Users push their own wheels onto this part, so its ends follow a common pattern: 5.4 mm round with flats 3.7 mm apart, standing 8.6 mm out of the gearbox on both sides. Each end takes a 2.2 mm thread-forming screw.

The gearbox is 18.8 mm thick. Measured from its inner face, the part turns in plain 5.6 mm holes at 0 and at 18.8 mm, and the outer wall's inside is at 17.3 mm. The inner hole is 8.05 mm long and widens by 0.55° a side on its way in. A nylon pinion 11.15 mm away, with 14 teeth, module 0.5, shift +0.2, from 14.3 to 17.15 mm high, drives it at 31:14. Another gear with a 5.9 mm bore idles on it between 8.2 and 14.55 mm.

Stall torque is 65 mN m. The wheel's centre is at 27 mm and carries up to 2.4 N. Speed is 175 rpm, greased. Make 3,000 a year.

Gear and shaft are one acetal moulding, so no joint between them can slip. Acetal suits the nylon pinion and runs in plain holes without bushes.

The 31 teeth lie from 14.7 to 16.8 mm, just above the idling gear. A 7.5 mm shoulder ends 0.15 mm short of the outer wall. Below the gear the shaft starts at 5.7 mm and narrows by 0.55° a side, so it draws from the mould; it still fits the inner hole with about 0.2 mm of play. The flats begin 0.5 mm outside each face, so the bearings always run on full rounds.

A 1.8 mm bore enters from each end and the two meet in the middle. They take the wheel screws and keep the long shaft from being solid. Counted only as a 3.7 mm tube, the flatted end sees about 7 MPa of shear at 65 mN m.

CAD program (build123d, mm):

```python
"""Output gear."""

import math
from build123d import *

DRAFT, FINE_DRAFT = 0.7, 0.55  # degrees on the mouldings: walls; shafts and bores
BOX_T = 18.8
BOX_MID = BOX_T / 2
SHAFT_D = 5.4
SHAFT_FLATS = 3.7
SHAFT_OUT = 8.6
SHAFT_BORE = 1.8
SHAFT_ROOT, FLATS_FROM = 5.7, 0.5  # the shaft at its gear; the flats begin this far outside the box
SHAFT_BOSS = 7.5
MODULE = 0.5
PRESSURE_ANGLE = 20
DEDENDUM = 1.35
TOOTH_THINNING = 0.08
STAGES = [(9, 36, 0.3), (17, 28, 0.2), (14, 31, 0.2)]  # pinion, wheel, profile shift
OUTPUT_Z = (14.7, 16.8, 17.15)
CUT = Mode.SUBTRACT


def polar(r, angle):
    return r * math.cos(math.radians(angle)), r * math.sin(math.radians(angle))


def drafted(sketch, z0, z1, draft=DRAFT, mode=Mode.ADD):
    """Extrudes the sketch from z0 to z1; it narrows on the way by the draft."""
    for face in sketch.faces():
        body = extrude(face if face.normal_at().Z > 0 else -face, abs(z1 - z0), taper=draft, mode=Mode.PRIVATE)
        add((body if z1 > z0 else body.mirror(Plane.XY)).moved(Location((0, 0, z0))), mode=mode)


def boss(places, d, z, draft=0, mode=Mode.ADD):
    """Round bosses or holes along z, d across at z[0]."""
    with BuildSketch(mode=Mode.PRIVATE) as rounds:
        with Locations(*places):
            Circle(d / 2)
    drafted(rounds.sketch, *z, draft, mode)


def flatted(d, flats):
    with BuildSketch(mode=Mode.PRIVATE) as shape:
        Circle(d / 2)
        Rectangle(d + 1, flats, mode=Mode.INTERSECT)
    return shape.sketch


def teeth(count, shift, first, addendum=1.0):
    """An involute wheel with one tooth at the angle first."""
    alpha, pitch_r = math.radians(PRESSURE_ANGLE), MODULE * count / 2
    base, tip, root = pitch_r * math.cos(alpha), pitch_r + MODULE * (addendum + shift), pitch_r - MODULE * (DEDENDUM - shift)
    thickness = MODULE * (math.pi / 2 + 2 * shift * math.tan(alpha)) - TOOTH_THINNING
    start = max(base, root)

    def flank(r, k, side):
        roll = math.acos(min(1, base / r))
        half = thickness / 2 / pitch_r + math.tan(alpha) - alpha - math.tan(roll) + roll
        return polar(r, first + 360 * k / count + side * math.degrees(half))

    edges = []
    for k in range(count):
        for side in (-1, 1):
            edges.append(Edge.make_three_point_arc(*(flank(r, k, side) for r in (start, (start + tip) / 2, tip))))
            if root < start:
                edges.append(Edge.make_line(flank(root, k, side), flank(start, k, side)))
        edges += [Edge.make_line(flank(tip, k, -1), flank(tip, k, 1)), Edge.make_line(flank(root, k, 1), flank(root, k + 1, -1))]
    return Face(Wire(edges))


with BuildPart() as gear:
    drafted(teeth(STAGES[2][1], -STAGES[2][2], 180), *OUTPUT_Z[:2], 0)
    boss([(0, 0)], SHAFT_BOSS, OUTPUT_Z[1:])
    boss([(0, 0)], SHAFT_ROOT, (OUTPUT_Z[0], -FLATS_FROM), FINE_DRAFT)
    boss([(0, 0)], SHAFT_D + 0.05, (OUTPUT_Z[2], BOX_T + FLATS_FROM), FINE_DRAFT)
    ends = [(-FLATS_FROM, -SHAFT_OUT), (BOX_T + FLATS_FROM, BOX_T + SHAFT_OUT)]
    for root, tip in ends:  # TT wheel shaft
        drafted(flatted(SHAFT_D, SHAFT_FLATS), root, tip, FINE_DRAFT)
    chamfer(gear.edges().group_by(Axis.Z)[0] + gear.edges().group_by(Axis.Z)[-1], 0.3)
    for _, tip in ends:
        boss([(0, 0)], SHAFT_BORE, (tip, BOX_MID), FINE_DRAFT, CUT)

result = gear.part
```
